Four identical keys form the menu cross on a pipette's display head, and this is that key. Measure from the centre of the cross and the front of the face plate.

The face plate is 1.6 mm thick. Each opening is a rounded triangle pointing at the centre, 10.1 mm wide, reaching from 2.9 to 11.7 mm out. The key goes in from behind and must not fall out forwards.

Behind it is a tactile switch with a Ø2 button, whose top stands 4.5 mm below the face's front. You may place the switch anywhere behind the opening. It clicks at 2.5 N within 0.25 mm, and its dome returns the key. It must never be held down at rest. No key may need more than 4 N.

Thumbs press it all day, sometimes off centre, and it is wiped with 70% ethanol. We need 12,000 a year.

The main risk is a key that rests on its switch and holds it down. The flange therefore sits 0.3 mm behind the face plate, while the stem just reaches the button. The flange is 0.6 mm wider than the cap all round. With 0.2 mm of gap in the opening, 0.4 mm still overlaps the plate and keeps the key in.

The stem stands 8.2 mm from the cross's centre, at the triangle's centre of area, to limit tipping. It tapers from Ø2, the button's size.

Moulding in coloured ABS suits 12,000 a year and needs no paint that ethanol or thumbs could wear off. The cap stands 1.6 mm proud, with its top edge rounded to 0.5 mm. It is hollow from behind, leaving about 1 mm at the sides and 1.4 mm on top, to limit sinking. A 1.2 mm web across the hollow ties the stem to the sides. Straight walls 2.9 mm deep would drag on the mould's core, so the hollow and the web have 0.6° of draft, as on the stem, with the hollow widening to the rear. That narrows the hollow's floor by only 0.03 mm a side and makes the web 1.26 mm thick there.

CAD program (build123d, mm):

```python
"""Arrow key."""

from math import radians, tan
from build123d import *

WALL = 1.6
DRAFT = 0.6  # degrees, on the stem, the hollow and its web
BOARD_TOP = -7
KEY_PLAY = 0.3  # between a flange and its seat, so that no switch is held down
KEY_TOP, KEY_FLANGE, KEY_HOLLOW, KEY_SEAT = 1.6, 0.8, 2.9, -WALL - KEY_PLAY
ARROW_PLAN = [(0, 2.2), (5.5, 10.8), (0, 11.7), (-5.5, 10.8)]
ARROW_STEM = (0, 8.2)
SOFT_PLAN = [(9.6, -10.4), (13, -15.6), (20, -13.6), (21, -10.9)]
SWITCH_H = 2.5
BUTTON_D = 2


def post(start, d, length, way=(0, 0, 1), draft=-DRAFT):
    """A round post or hole that narrows along its way (widens, with a positive draft)."""
    at = Plane(start, z_dir=way)
    return Solid.make_cone(d / 2, d / 2 + length * tan(radians(draft)), length, at) if draft else Solid.make_cylinder(d / 2, length, at)


def key_outline(corners, grow=0.0):
    with BuildSketch() as outline:
        Polygon(*corners, align=None)
        for k, corner in enumerate(map(Vector, corners)):
            blunt = (Vector(corners[k - 1]) - corner).get_angle(Vector(corners[(k + 1) % len(corners)]) - corner) > 140
            fillet(outline.vertices().sort_by_distance(corner)[0], 14 if blunt else 1)
        if grow:
            offset(amount=grow)
    return outline.sketch


corners = ARROW_PLAN
stem = ARROW_STEM

with BuildPart() as cap:
    extrude(Pos(0, 0, KEY_SEAT) * key_outline(corners), KEY_TOP - KEY_SEAT, dir=(0, 0, 1))
    draft(cap.faces().sort_by(Axis.Z)[1:-1], Plane.XY.offset(KEY_SEAT), 1)
    fillet(cap.edges().group_by(Axis.Z)[-1], 0.5)
    extrude(Pos(0, 0, KEY_SEAT) * key_outline(corners, 0.6), KEY_FLANGE, dir=(0, 0, -1))
    with BuildSketch(Plane.XY.offset(KEY_SEAT - KEY_FLANGE)):
        add(key_outline(corners, -1.05))
        with Locations(stem):
            Rectangle(*((1.2, 20) if corners is SOFT_PLAN else (20, 1.2)), mode=Mode.SUBTRACT)
    extrude(amount=KEY_HOLLOW, dir=(0, 0, 1), taper=DRAFT, mode=Mode.SUBTRACT)  # widens to the rear, off the mould's core
    add(post((*stem, KEY_TOP - 1), BUTTON_D, KEY_TOP - 1 - BOARD_TOP - SWITCH_H, (0, 0, -1)))

result = cap.part
```
